This is the outer cover of a robotic lawn mower that lives in sun and rain. Ten thousand are needed a year. Datum: ground under the drive axle, nose toward −x, mm.

It screws down from below on six towers: (−286, ±94) at z 130, (−156, ±150) at z 194, (66, ±126) at z 188. A foam seal 4 thick lies on the tub's rim at z 186, round x −115 to 100 and y ±160, and wants squeezing by about a third. The carrying handle stands on top at x −366, −207 and −182, at z 151, 231 and 235, with 4.2 mm screws from below; it pulls up with 300 N. The wire of a touch sensor in its grip, 1.2 thick, must get from it into the tub. Two M4 rain electrodes stand at (82, 86) and (82, 103), and water must join them.

The tyres' inner faces are at y ±196, up to z 244. A drive housing passes out through each side of the shell at x 0, z 122, about 45 across its ribs there. The bumper's top is at z 103, but for a rain lip that rises to z 106 inside the shell, 236 to 238 from (−148, 0). The rear controls must be reachable over y ±90, up to z 175. Overall height limit 300.

Sun rules out plain ABS, so the shell is ASA, injection moulded with a 3.5 mm wall. All sides lean between 2° and 9°, and it leaves a two-part mould straight up.

The 300 N has to get from three handle screws to six towers without the skin carrying it alone. Ribs reaching 14 mm below the skin run from the handle's seats to the front and middle towers. A ring rib braces the deck and three cross ribs brace the hump.

A rib 2.4 mm wide at its edge follows the tub's rim and stops 2.6 mm above it, which squeezes the 4 mm foam by 35%. The electrodes share one shallow trough, so a film of water bridges them, and each has a recess for an O-ring and a pocket for its nut. Three screws locate the handle; a peg, with about 2 mm of play on each side, only guides it on. A small raised collar under it lets the tub breathe where rain doesn't fall. The tail is cut away round the controls.

The model, in build123d:

```python
"""Shell."""

import math
from functools import cache
from build123d import *

DRAFT = 1
RIB_DRAFT = 0.6
SIDES = (-1, 1)  # left, right
SHELL_WALL, NOSE_X, NOSE_R, SKIRT_Z = 3.5, -148, 256, 104
LEANS = (3, 9, 2, 5)  # of the nose, the sides and the tail, and that by which the tail's corners tighten
SIDE_Y, TAIL_X, TAIL_R, WAIST_R, TIP_R = 189, 143, 103, 45, 7
SHOULDER = ((-188, 254), (-145, 189))  # rear edge of each wing
DECK_X, DECK_TOP, DECK_R = -100, 190, 820
STEP = ((90, -101, 217), (260, -38, 177))  # height, centre and radius of the step's face
CROWN = ((-330, 184), (-270, 208), (-207, 226), (-150, 236), (-90, 241), (-20, 241), (40, 234), (90, 218), (155, 194))
CROWN_TOP, CROWN_R = 241, 1200
BROW_R, FOOT_R, EDGE_R = 16, 9, 5
CREST_FROM, CREST_TIP, CREST_HALF, CREST_RISE = -190, 6, 90, 0.8  # raised tongue round the handle; it rises at this angle
BUMPS = ((-207, 62), (-179, 61), (-151, 58), (-124, 53), (-96, 46), (-69, 36), (-44, 23), (-29, 0))
BUMP_R, BUMP_SUNK = 7, 3.2
FLUTES = (((68, 0), (132, 0)), ((58, 54), (130, 70)), ((42, 122), (108, 135)))  # from tip to tip
FLUTE_R, FLUTE_SLOPE = 300, 24  # the radius of a flute's keel, and the slope of its flanks
HEM = ((-150, SKIRT_Z), (-112, 122))  # lower edge, rising behind the wings
ARCH_R = 36
PANEL_GAP_Y, PANEL_GAP_Z = 96, 178  # opening for the controls in the tail
RAIN = ((82, 86), (82, 103))  # rain electrodes, sunk in one shallow trough in the tail, whose water joins them
RAIN_Z, RAIN_TROUGH, RAIN_RING_DEEP = 213.5, 9.4, 0.8
PEG_X, PEG_Z = -152, 247.5  # guides the handle on, with play; its screws locate it
ROOF_RIB_H, ROOF_RIBS_X, DECK_RIB_R, DECK_RIB_END = 14, (-83, -14, 30), 222, 110  # ribs take the handle's pull to the screw towers, and brace deck and crown
VENT_X, VENT_Z, VENT_D = -107, 243.5, 3.6  # a collar under the handle's tail: the tub breathes here, and the touch wire goes in
HANDLE_SCREWS = ((-366, 151), (-207, 231), (-182, 235))  # x, and the height at which handle and shell meet
AXLE_Z = 122
RIM_Z = 186
TUB_Y, TUB_FRONT, TUB_BACK, TUB_R = 160, -115, 100, 45
TOWERS = ((-286, 94, 130), (-156, 150, 194), (66, 126, 188))  # shell screws: x, y and the height at which tower and boss meet
SEAL_H = 4
SEAL_SQUEEZE = 1.4
PILOT = {4.2: 3.2, 2.9: 2.25, 2.2: 1.7}  # cored holes for thread-forming screws


def tan(degrees):
    return math.tan(math.radians(degrees))


def both(places):
    """The places, and their mirror images across the middle plane."""
    return [(x, s * y, *rest) for x, y, *rest in places for s in (SIDES if y else (1,))]


def post(x, y, root, tip, d, draft=DRAFT):
    """A round boss or core pin from height root to tip, d across at its tip."""
    way = math.copysign(1, tip - root)
    return Solid.make_cone(d / 2 + abs(tip - root) * tan(draft), d / 2, abs(tip - root), Plane((x, y, root), z_dir=(0, 0, way)))


def rib(a, b, root, tip, t=2, draft=RIB_DRAFT):
    """A straight rib from a to b, t thick at its tip."""
    a, b, grow = Vector(*a), Vector(*b), 2 * abs(tip - root) * tan(draft)
    with BuildPart() as part:
        for z, more in ((root, grow), (tip, 0)):
            with BuildSketch(Plane((a + b) / 2 + Vector(0, 0, z), x_dir=b - a, z_dir=(0, 0, 1))):
                Rectangle((b - a).length + more, t + more)
        loft(ruled=True)
    return part.part


def turned(*profile):
    """A body of revolution about z, from its (radius, z) corners."""
    with BuildPart() as part:
        with BuildSketch(Plane.XZ):
            with BuildLine():
                Polyline(profile, close=True)
            make_face()
        revolve(axis=Axis.Z)
    return part.part


def across(*profile, half=400):
    """A side view of (x, z) corners, drawn out across the whole width."""
    with BuildPart() as part:
        with BuildSketch(Plane.XZ):
            with BuildLine():
                Polyline(profile, close=True)
            make_face()
        extrude(amount=half, both=True)
    return part.part


def surface(body, x, y):
    """The highest point of a body over x, y."""
    return max((point for point, _ in body.find_intersection_points(Axis((x, y, 0), (0, 0, 1)))), key=lambda point: point.Z)


def shoulder_x(y, inset):
    (ax, ay), (bx, by) = SHOULDER
    return ax + (bx - ax) * (y - ay) / (by - ay) - inset * math.hypot(bx - ax, by - ay) / (ay - by)


def plan(nose_r, shoulder, side_y, tail_x, tail_r, waist_r, tip_r):
    """The shell's mushroom outline at one height."""
    with BuildSketch() as sketch:
        with Locations((NOSE_X, 0)):
            Circle(nose_r)
        wings = [(shoulder_x(y, shoulder), y) for y in (100, 300)] + [(-450, 300)]
        Polygon(*wings, *[(x, -y) for x, y in wings[::-1]], align=None, mode=Mode.INTERSECT)
        with Locations((-200, 0)):
            Rectangle(tail_x + 200, 2 * side_y, align=(Align.MIN, Align.CENTER))
        fillet(sketch.vertices().group_by(Axis.X)[-1], tail_r)
        fillet([v for v in sketch.vertices() if v.X < 0 and abs(abs(v.Y) - side_y) < 0.01], waist_r)
        fillet([v for v in sketch.vertices() if abs(v.Y) > nose_r - 25], tip_r)
    return sketch.sketch.face()


@cache
def crown(inset):
    """The hump's top: its side profile, swung about an axis far below."""
    axis = Axis((0, 0, CROWN_TOP - CROWN_R), (1, 0, 0))
    with BuildPart() as part:
        with BuildSketch(Plane.XZ):
            with BuildLine():
                line = Spline(CROWN, mode=Mode.PRIVATE)
                top = Spline([line @ (k / 12) + (line % (k / 12)).rotate(Axis.Z, -90) * inset for k in range(13)])
                Polyline(top @ 1, ((top @ 1).X, 20), ((top @ 0).X, 20), top @ 0)
            make_face()
        revolve(axis=axis, revolution_arc=36)
    return part.part.rotate(axis, -18)


def step_form(inset):
    """All that lies behind the step's face."""
    with BuildPart() as step:
        for z, x, r in STEP:
            r -= 1.12 * inset
            with BuildSketch(Plane.XY.offset(z)):
                with BuildLine():
                    ThreePointArc((x, r), (x - r, 0), (x, -r))
                    Polyline((x, -r), (200, -r), (200, r), (x, r))
                make_face()
        loft(ruled=True)
    return step.part


def deck_form(inset):
    """The dome of the nose."""
    with BuildPart() as deck:
        with BuildSketch(Plane.XZ):
            with Locations((DECK_X, DECK_TOP - DECK_R)):
                Circle(DECK_R - inset)
            with Locations((DECK_X, 50)):
                Rectangle(340, 200, align=(Align.MIN, Align.MIN), mode=Mode.INTERSECT)
        revolve(axis=Axis((DECK_X, 0, 0), (0, 0, 1)))
    return deck.part


@cache
def shell_form(inset):
    """The shell as a solid, set in from its outside by inset."""
    with BuildPart() as sides:
        for z in (95, 255):
            nose, side, tail, corner = (inset / math.cos(math.radians(lean)) + (z - SKIRT_Z) * tan(lean) for lean in LEANS)
            with BuildSketch(Plane.XY.offset(z)):
                add(plan(NOSE_R - nose, side, SIDE_Y - side, TAIL_X - tail, TAIL_R - corner, WAIST_R + side, TIP_R - inset))
        loft(ruled=True)
    with BuildPart() as form:
        add(crown(inset))
        add(step_form(inset), mode=Mode.INTERSECT)
        fillet([e for e in form.edges() if e.center().Z > 195 and e.center().X < TUB_BACK], BROW_R - inset)
        add(deck_form(inset))
        add(sides.part, mode=Mode.INTERSECT)
        fillet([e for e in form.edges() if all(abs((e @ t - Vector(DECK_X, 0, DECK_TOP - DECK_R)).length - DECK_R + inset) < 0.01 and (e @ t).Z > 148 for t in (0, 0.5, 1)) and (e @ 0.5).X < -170 and e.length > 100], FOOT_R + inset)
        walls = sides.part.shell()
        tops = [e for f in form.faces() if walls.distance_to(f.position_at(0.5, 0.5)) > 0.01 for e in f.edges() if all(walls.distance_to(e @ t) < 0.01 for t in (0.2, 0.5, 0.8))]
        fillet(tops, EDGE_R - inset)
    return form.part


@cache
def crest(inset):
    """The tongue that rises out of the crown behind the handle; inside, it starts where it has risen a little."""
    front = CREST_FROM - 5 + 8 * inset
    with BuildPart() as part:
        for z, grow in ((222, 14), (250, -8)):
            tip, half = CREST_TIP + grow - 1.3 * inset, CREST_HALF + grow - 3 * inset
            with BuildSketch(Plane.XY.offset(z)):
                with BuildLine():
                    Bezier((front, half), (2 * tip - front, 0), (front, -half))
                    Line((front, -half), (front, half))
                make_face()
        loft(ruled=True)
        add(crown(inset).rotate(Axis((CREST_FROM, 0, 229), (0, 1, 0)), -CREST_RISE), mode=Mode.INTERSECT)
    return part.part


def flute(ends, inset):
    """A shallow V whose keel is an arc: it runs out to a point at both ends."""
    a, b = (surface(crown(0), x, y) for x, y in ends)
    middle, along = (a + b) / 2, (b - a).normalized()
    aside = along.cross(Vector(0, middle.Y, middle.Z - CROWN_TOP + CROWN_R)).normalized()
    up, keel, half = aside.cross(along), FLUTE_R + inset / math.cos(math.radians(FLUTE_SLOPE)), 16
    centre = middle + up * math.sqrt(FLUTE_R ** 2 - (b - middle).length ** 2)
    return Plane(centre, x_dir=up, z_dir=aside) * turned((0, -half), (keel - half * tan(FLUTE_SLOPE), -half), (keel, 0), (keel - half * tan(FLUTE_SLOPE), half), (0, half))


@cache
def shell_body(inset):
    """The shell's form with its crest and the fan of flutes in the tail."""
    with BuildPart() as part:
        add(shell_form(inset))
        add(crest(inset))
        for ends in zip(*(both(places) for places in zip(*FLUTES))):
            add(flute(ends, inset), mode=Mode.SUBTRACT)
    return part.part


@cache
def under_hem(lift=0):
    """All that lies below the shell's lower edge."""
    hem_z = HEM[-1][1]
    with BuildPart() as part:
        with BuildSketch(Plane.XZ):
            Polygon((-520, 0), (260, 0), (260, hem_z), *HEM[::-1], (-520, SKIRT_Z), align=None)
            with Locations((0, AXLE_Z - 4)):
                Circle(ARCH_R)
        extrude(amount=400, both=True)
        with BuildSketch(Plane.YZ.offset(TUB_BACK + 8)) as gap:
            Polygon((-PANEL_GAP_Y - 12, 100), (PANEL_GAP_Y + 12, 100), (PANEL_GAP_Y, PANEL_GAP_Z), (-PANEL_GAP_Y, PANEL_GAP_Z), align=None)
            fillet(gap.vertices().group_by(Axis.Y)[-1], 10)
        extrude(amount=152 - 8)
    return part.part.moved(Location((0, 0, lift)))


def tub_rim(outer, inner):
    """A band along the top of the tub's wall, between two distances from its outer face."""
    with BuildSketch() as band:
        for inset, mode in ((outer, Mode.ADD), (inner, Mode.SUBTRACT)):
            with BuildSketch(mode=Mode.PRIVATE) as one:
                with Locations(((TUB_FRONT + TUB_BACK) / 2, 0)):
                    Rectangle(TUB_BACK - TUB_FRONT - 2 * inset, 2 * (TUB_Y - inset))
                fillet(one.vertices().group_by(Axis.X)[-1], TUB_R - inset)
            add(one.sketch, mode=mode)
    return band.sketch.face()


def roof_ribs():
    """A ring and rays under the deck, and rays and cross ribs under the crown.."""
    (front, _), (middle, _), _ = HANDLE_SCREWS
    end = Vector(DECK_RIB_R, 0).rotate(Axis.Z, DECK_RIB_END)
    with BuildPart() as deck:
        add([rib((front, 0), (x, y), 185, 120) for x, y, _ in both(TOWERS[:1])])
        add([rib((x, y), (NOSE_X + end.X, math.copysign(end.Y, y)), 185, 120) for x, y, _ in both(TOWERS[:1])])
        with Locations((NOSE_X, 0)):
            add(turned((DECK_RIB_R - 0.9, 115), (DECK_RIB_R + 0.9, 115), (DECK_RIB_R + 1.5, 175), (DECK_RIB_R - 1.5, 175)))
        add(across((NOSE_X + end.X - 2, 100), (200, 100), (200, 200), (NOSE_X + end.X - 3.5, 200)), mode=Mode.SUBTRACT)
        add(deck_form(SHELL_WALL + ROOF_RIB_H), mode=Mode.SUBTRACT)
    with BuildPart() as hump:
        add([rib((middle, 0), (x, y), 250, 195) for x, y, _ in both(TOWERS[1:2])])
        add([rib((middle, 0), (PEG_X - 8, 0), 250, 195), *(rib((x, 2 - TUB_Y), (x, TUB_Y - 2), 250, 200) for x in ROOF_RIBS_X)])
        add(crown(SHELL_WALL + ROOF_RIB_H), mode=Mode.SUBTRACT)
    return [deck.part, hump.part]


def rain_trough(floor, wide, draft):
    """An oblong round both electrodes, so wide at its floor."""
    a, b = map(Vector, RAIN)
    with BuildPart() as trough:
        for z in (floor, RAIN_Z + 10):
            with BuildSketch(Plane.XY.offset(z)):
                SlotCenterPoint((a + b) / 2, b, wide + 2 * (z - floor) * tan(draft))
        loft(ruled=True)
    return trough.part


@cache
def make_shell():
    wall, bumps = SHELL_WALL, [surface(shell_body(0), x, y) - Vector(0, 0, BUMP_SUNK) for x, y in both(BUMPS)]
    seats = [(x, 0, z) for x, z in HANDLE_SCREWS] + [(x, y, RAIN_Z) for x, y in RAIN]
    with BuildPart() as inside:  # ribs and bosses
        with BuildSketch(Plane.XY.offset(RIM_Z + SEAL_H - SEAL_SQUEEZE)):
            add(tub_rim(0.3, 2.7))
        extrude(amount=60, taper=-0.55)
        add([post(x, y, 250, z, 8.4, RIB_DRAFT) for x, y, z in both(TOWERS)])
        add([post(x, 0, z + 4, z - wall - ROOF_RIB_H - 8, 14.4) for x, z in HANDLE_SCREWS])
        add([post(x, y, RAIN_Z + 9, RAIN_Z - wall - 2.6, 15) for x, y in RAIN])
        add(rib(*RAIN, RAIN_Z + 9, RAIN_Z - wall, RAIN_TROUGH + 5))
        add(roof_ribs())
        add(shell_body(wall / 2), mode=Mode.INTERSECT)
    with BuildPart() as shell:
        add(shell_body(0))
        with Locations(bumps):
            Sphere(BUMP_R)
        add([post(x, 0, z - 16, z, 13) for x, z in HANDLE_SCREWS])
        add([post(PEG_X, 0, 230, PEG_Z, 6, 3), post(VENT_X, 0, 230, VENT_Z, VENT_D + 3.2, 3)])
        add(shell_body(wall), mode=Mode.SUBTRACT)
        add(under_hem(), mode=Mode.SUBTRACT)
        with Locations([p + Vector(0, 0, -1.2) for p in bumps]):
            Sphere(BUMP_R - wall + 0.8, mode=Mode.SUBTRACT)
        add(inside.part)
        add([post(x, 0, z - 30, z - wall, 9.4) for x, z in HANDLE_SCREWS], mode=Mode.SUBTRACT)
        add(rain_trough(RAIN_Z, RAIN_TROUGH, 3), mode=Mode.SUBTRACT)
        for place in RAIN:  # a seat for each electrode's seal, and a pocket that holds its M4 nut
            add(post(*place, RAIN_Z + 1, RAIN_Z - RAIN_RING_DEEP, 6.4), mode=Mode.SUBTRACT)  # O-ring 4 x 1, squeezed by a fifth
            with BuildSketch(Plane.XY.offset(RAIN_Z - wall)):
                with Locations(place):
                    RegularPolygon(3.6, 6, major_radius=False)
            extrude(amount=-3, taper=-DRAFT, mode=Mode.SUBTRACT)
        add(post(VENT_X, 0, VENT_Z + 1, VENT_Z - 9, VENT_D), mode=Mode.SUBTRACT)
        with Locations(seats):
            Cylinder(2.25, 8, mode=Mode.SUBTRACT)
        add([post(x, y, z - 1, surface(shell_form(wall), x, y).Z - 1, PILOT[4.2] - 0.3, 0.5) for x, y, z in both(TOWERS)], mode=Mode.SUBTRACT)
    return shell.part


result = make_shell()
```
